- Supports the stepped underside of a transformer's core, one block on each side of each of three feet: 2,400 a year.
- Datum: the core's middle plane and the top of the foot's pad. The pad is 80 mm long, measured along the core.
- The core's middle packet rests on the pad itself and reaches 37 mm from the middle plane.
- The next packets reach 53, 68, 79 and 91 mm; their undersides lie 7.5, 17.5, 27.5 and 42.5 mm above the pad.
- Two thin outer packets lie higher and need no support.
- A clamp's insulating liner stands 100 mm from the middle plane.
- The core weighs 925 kg; allow 1.5 kN a block.
- Hot oil, 105 °C. The block must not join the core's sheets electrically.

A metal block would bridge the core's sheets, so I choose densified wood, which insulates and stays firm in hot oil. The profile is flat, so a router cuts it from 30 mm board.

Four treads match the four undersides. Each riser stands 5 mm outside the packet's edge, and the inner corner has a 5 mm radius. The cutter's radius therefore lies in that gap, and the packet rests on the flat. The flats are 11, 10, 6 and 7 mm deep. Over 30 mm of thickness that is 1,020 mm², or 1.5 MPa under 1.5 kN.

The block starts 42 mm from the middle plane, clear of the middle packet, and ends at 100 mm against the liner, which keeps it from sliding outward.

CAD program (OpenSCAD, mm):

```openscad
// Step block. Stands on a foot and carries the bottom yoke's narrower packets.

$fn = 96;

PACKETS = [[205, 74], [190, 106], [170, 136], [150, 158], [120, 182], [100, 193], [85, 200]];  // strip width, stack over that packet
CORE_W = PACKETS[0][0];
CORE_STACK = PACKETS[len(PACKETS) - 1][1];
STEP_BLOCK_T = 30;
STEP_R = 5;
STEPS = 4;

function riser(i) = PACKETS[i][1] / 2 + STEP_R;
function tread(i) = (CORE_W - PACKETS[i + 1][0]) / 2;

stairs = [
    for (i = [0 : STEPS - 1])
        for (height = [i > 0 ? tread(i - 1) : 0, tread(i)])
            [riser(i), height]
];
height = tread(STEPS - 1);

linear_extrude(STEP_BLOCK_T)
    // rounds the inner corners only
    offset(r = -STEP_R) offset(delta = STEP_R)
        polygon(concat(stairs, [[CORE_STACK / 2, height], [CORE_STACK / 2, 0]]));
```
